Design the screw that ties the two legs of a compass together and sets their opening. Measure everything from the axis of the pin that anchors it.

- Anchor: a 1.5 mm pin across a pocket in the pencil leg. The pocket is 1.4 mm wide at its floor, which lies 3.15 mm behind the pin. It flares to 3.15 mm wide at its mouth, 2.8 mm ahead of the pin. The screw swings in it from 15° to 37° off the pocket's centreline and must not turn about its own axis.
- Thumb nut: M3, 4.2 mm thick. Its near face travels from 15.5 to 36.8 mm.
- End stop: tapped M3, with its face at 40.95 mm. It takes in 2.35 mm of screw.
- Between pin and nut the screw passes through a 3.3 mm slot and a collar of 3.1 mm bore.

The pull is 33 N at most. Indoor use, 30,000 a year.

One length of wire can be both anchor and screw. C10C wire of 2.7 mm is close to the pitch diameter of M3, so the thread is rolled without turning the blank first.

The other end is pressed flat to 1.08 mm thick and 5.3 mm wide, the same area as the wire, and pierced 1.8 mm for the pin. In the 1.4 mm pocket the flat swings freely but cannot turn with the nut.

It stops 1.9 mm past the pin. At 37° its corner then reaches 1.9 × cos 37° + 2.65 × sin 37° = 3.1 mm back, just short of the floor.

The thread runs from 13 mm, ahead of the nut's nearest position, to the tip at 43.3 mm, inside the end stop. At the hole, 33 N on 3.8 mm² is only 9 MPa, so handling decides the sizes, not strength. The finish is blackened.

The part in FreeCAD (millimetres):

```python
"""Adjusting screw. Along z from the hole in its flat end."""

import math

import FreeCAD as App
import Part
from FreeCAD import Vector

WIDEST = 59.5
ROCK_AT = (7, -23.1)  # centre of the collar's nose
ANCHOR_AT = (-2.8, -25.6)
THREAD_D = 3
WIRE_D = 2.7
END_CHAMFER = 0.3
SCREW_PLAIN = 13  # from the anchor pin
TAB_L, TAB_END, TAB_HOLE = 2.5, 1.9, 1.8  # the wire's end, pressed flat and pierced
TAB_T, TAB_W, TAB_BLEND = 0.4 * WIRE_D, 1.96 * WIRE_D, 1.2 * WIRE_D  # the blend ends just outside the leg
COLLAR_L = 3.8
NUT_T = 4.2
BALL_IN = 2.35


def span(angle):
    """From the anchor pin to the collar's nose, as the needle leg sees it with this angle between the legs."""
    a = math.radians(angle)
    x, y = ANCHOR_AT
    return Vector(*ROCK_AT) - Vector(
        x * math.cos(a) + y * math.sin(a),
        y * math.cos(a) - x * math.sin(a),
    )


BALL_AT = round(span(WIDEST).Length + COLLAR_L + NUT_T, 2)
SCREW_L = BALL_AT + BALL_IN


def stem(start, length):
    """At the thread's outside diameter, along z, with a chamfered tip."""
    r = THREAD_D / 2
    rod = Part.makeCylinder(r, length - start - END_CHAMFER, Vector(0, 0, start))
    tip = Part.makeCone(r, r - END_CHAMFER, END_CHAMFER, Vector(0, 0, length - END_CHAMFER))
    return rod.fuse(tip)


flat = TAB_L - TAB_END
tab = Part.makeBox(TAB_T, TAB_W, TAB_L, Vector(-TAB_T / 2, -TAB_W / 2, -TAB_END))
wire = Part.makeCylinder(
    WIRE_D / 2, SCREW_PLAIN - flat - TAB_BLEND, Vector(0, 0, flat + TAB_BLEND)
)
hole = Part.makeCylinder(TAB_HOLE / 2, WIRE_D, Vector(-WIRE_D / 2, 0, 0), Vector(1, 0, 0))

corners = [
    Vector(-TAB_T / 2, -TAB_W / 2, flat),
    Vector(TAB_T / 2, -TAB_W / 2, flat),
    Vector(TAB_T / 2, TAB_W / 2, flat),
    Vector(-TAB_T / 2, TAB_W / 2, flat),
]
rectangle = Part.Wire(
    [Part.LineSegment(a, b).toShape() for a, b in zip(corners, corners[1:] + corners[:1])]
)
circle = Part.Wire([Part.makeCircle(WIRE_D / 2, Vector(0, 0, flat + TAB_BLEND))])
blend = Part.makeLoft([rectangle, circle], True)

screw = blend.multiFuse([tab, wire, stem(SCREW_PLAIN, SCREW_L)]).cut(hole)

result = screw
Part.show(result)
```
